The lower link of a wafer robot's arm is a casting with an open chamber on top, which holds the shoulder's motor and belt. The chamber has to be closed against dust, and opened for service.

Positions are from the shoulder's axis, toward the elbow; heights from the link's top face.

- Link outline: radius 68 mm about the shoulder, widening along tangents to radius 78 mm about the elbow, 440 mm away.
- A sponge cord of 1.5 mm lies in a groove 1 mm deep, 2 mm inside the outline. It crosses the link at 258 mm.
- M4 threads: ±61.5 mm at 45, ±64.3 mm at 169, ±67.1 mm at 290.
- The motor ends 2 mm below the top face.
- The upper link sweeps over at 9 mm.
- A raised collar begins at 384 mm.
- Wafers travel above, in ISO class 1 air. A fan keeps the chamber under slight suction.
- Number needed: 400 a year.

The room is a layer: 2 mm below the link's face and 9 mm above it. A flat plate suits that, without ribs or rims. It follows the link's outline, so their edges are flush, and ends on an arc 342 mm from the shoulder, short of the collar.

The plate must press the cord down between screws up to 134 mm apart, and round the shoulder up to 110 mm beyond the first pair. At 6 mm thick it is eight times as stiff as a 3 mm sheet, and it still passes 3 mm under the upper link. The screws are countersunk, because M4 cap heads, 4 mm high, would hit that link.

I mill it from 6061 plate of its final thickness, held on a vacuum table. Both faces stay as supplied. Holes, countersinks, outline and the 1.5 mm chamfer round the upper edge are cut in one set-up. A laser would cut the outline as well, but chamfer and countersinks would still need a machine. Paint to match the link finishes it.

The part in CadQuery (millimetres):

```python
"""Lower link lid."""

import math
import cadquery as cq

SIDES = (-1, 1)
CLEAR = {2: 2.4, 2.5: 2.9, 3: 3.4, 4: 4.5, 5: 5.5, 6: 6.6, 8: 9, 10: 11}


def both(points):
    """Points and their mirror images across x = 0."""
    return [(side * x, *rest) for side in SIDES for x, *rest in points]


LINK = 440
SHOULDER_R = 68
ELBOW_R = 78
LID_T = 6
LID_R = 342
BOSS_IN = 7.5
LID_CHAMFER = 1.5


def lower_edge(y):
    """x of a cover screw beside the lower link's edge."""
    return round(SHOULDER_R - (ELBOW_R - SHOULDER_R) * y / LINK - BOSS_IN, 1)


LID_SCREWS = both([(lower_edge(y), y) for y in (-45, -169, -290)])


def lobe(radius, far_radius, length):
    """Two circles, at the origin and at y = -length, joined by their tangents."""
    sine = (far_radius - radius) / length
    cosine = math.sqrt(1 - sine**2)
    near = both([(radius * cosine, radius * sine)])
    far = both([(far_radius * cosine, far_radius * sine - length)])
    return (
        cq.Workplane("XY")
        .moveTo(*near[1])
        .threePointArc((0, radius), near[0])
        .lineTo(*far[0])
        .threePointArc((0, -length - far_radius), far[1])
        .close()
    )


def countersink(body, points, size):
    """For ISO 10642 heads."""
    return (
        body.faces(">Z")
        .workplane(origin=(0, 0, LID_T))
        .pushPoints(points)
        .cskHole(CLEAR[size], 2 * 1.12 * size, 90)
    )


lid = (
    lobe(SHOULDER_R, ELBOW_R, LINK)
    .extrude(LID_T)
    .intersect(cq.Workplane("XY").circle(LID_R).extrude(LID_T))
    .faces(">Z")
    .edges()
    .chamfer(LID_CHAMFER)
)

result = countersink(lid, LID_SCREWS, 4)
```
